In a drone's closed power bay, four batteries feed four arms at 44.4 V through two conductors, plus above minus, 14 mm apart. One part should serve as both, turned over about x.

1. Datum: the bay's centre, x forward or back, y sideways, in mm.
2. M6 battery terminals stand at (102, 24.5), (102, −8.5), (−102, −24.5) and (−102, 8.5).
3. M6 arm terminals stand at (72.3, 56.6), (−83.6, 45.3), (−72.3, −56.6) and (83.6, −45.3). Points 2 and 3 give the plus terminals; the minus ones are their mirror images about x.
4. Each terminal has a shoulder 8 mm outward of its screw, which the conductor must not pass. Outward is along x at the batteries and at 45° to x at the arms.
5. M4 supports of plastic, 14 mm across, stand under the minus conductor at (±30, ±63). On top of the plus conductor, the fuse of the avionics' feed stands on an M4 stud at (30, −63) and draws its current from the face under it.
6. Posts of 8 mm diameter pass at (±54, ±38).
7. Between neighbouring terminals flow 88 A steadily and 259 A for seconds.
8. A dropped screw or damp must not short the two.
9. 240 are needed a year.

Eight terminals round a centre with posts in it call for a ring. It also gives every arm a second path if one battery drops out.

I cut it by laser from 1.52 mm copper. Aluminium would need about 1.6 times the section and is harder to keep sound under a screw. The band is 24 mm wide. Its weakest place is a 6.6 mm terminal hole: (24 − 6.6) × 1.52 = 26.4 mm². That gives 3.3 A/mm² steadily and 9.8 A/mm² for seconds.

The outline is a 220 × 150 mm rectangle with its corners cut square to the arms, so its ends and corners stop at the terminals' shoulders. The inner edge clears the posts by at least 6 mm.

Turned over about x, the same ring serves as the minus conductor. Epoxy powder insulates it all except the lands under the terminals and a 10 mm land under the fuse, which are masked and stay bare. The fuse's land is on the outer face, round the hole at (30, −63); on the minus conductor a plastic support covers it.

The part in CadQuery (millimetres):

```python
"""Bus ring. Plus above, minus below: the same ring, turned over. It is insulated with epoxy powder, except under its terminals and the fuse. Drawn as the plus ring, with its underside at z = 0."""

from math import cos, radians, sqrt
import cadquery as cq

ARM_SHIFT = 27
HEADINGS = (45, 135, 225, 315)
CLEAR = {3: 3.4, 4: 4.5, 5: 5.5, 6: 6.6, 10: 10.5}
quad = lambda x, y: [(x, y), (-x, y), (-x, -y), (x, -y)]
BUS_X, BUS_Y, BUS_CORNER, BUS_WIDTH, BUS_T = 110, 75, 80, 24, 1.52
BUS_POSTS = quad(30, 63)
BUS_TERMINAL = 8
TERMINAL_Y = 16.5


def spot(frame, *point):
    return (frame * cq.Location(point)).toTuple()[0]


def turn(angle):
    return cq.Location((0, 0, 0), (0, 0, 1), angle)


ARMS = [cq.Location((ARM_SHIFT * (1 if cos(radians(a)) > 0 else -1), 0, 0)) * turn(a) for a in HEADINGS]
ARM_PORTS = [arm * cq.Location((BUS_CORNER, 0, 0)) for arm in ARMS]
PACK_PORTS = [turn(a) * cq.Location((BUS_X, y, 0)) for a in (0, 180) for y in (TERMINAL_Y, -TERMINAL_Y)]
BUS_PORTS = ARM_PORTS + PACK_PORTS


def octagon(half_x, half_y, corner):
    """A rectangle with its corners cut square to the arms; corner is the distance of the cut along each arm's line, from where that line crosses the x axis."""
    run = ARM_SHIFT + corner * sqrt(2)
    return (
        cq.Workplane("XY")
        .rect(2 * half_x, 2 * half_y)
        .extrude(BUS_T)
        .edges("|Z")
        .chamfer(half_x + half_y - run)
        .edges("|Z")
        .fillet(6)
    )


bus = (
    octagon(BUS_X, BUS_Y, BUS_CORNER)
    .cut(octagon(BUS_X - BUS_WIDTH, BUS_Y - BUS_WIDTH, BUS_CORNER - BUS_WIDTH))
    .faces(">Z")
    .workplane(origin=(0, 0, 0))
    .pushPoints([spot(port, -BUS_TERMINAL, BUS_TERMINAL, 0)[:2] for port in BUS_PORTS])
    .hole(CLEAR[6])
    .pushPoints(BUS_POSTS)
    .hole(CLEAR[4])
)

result = bus
```
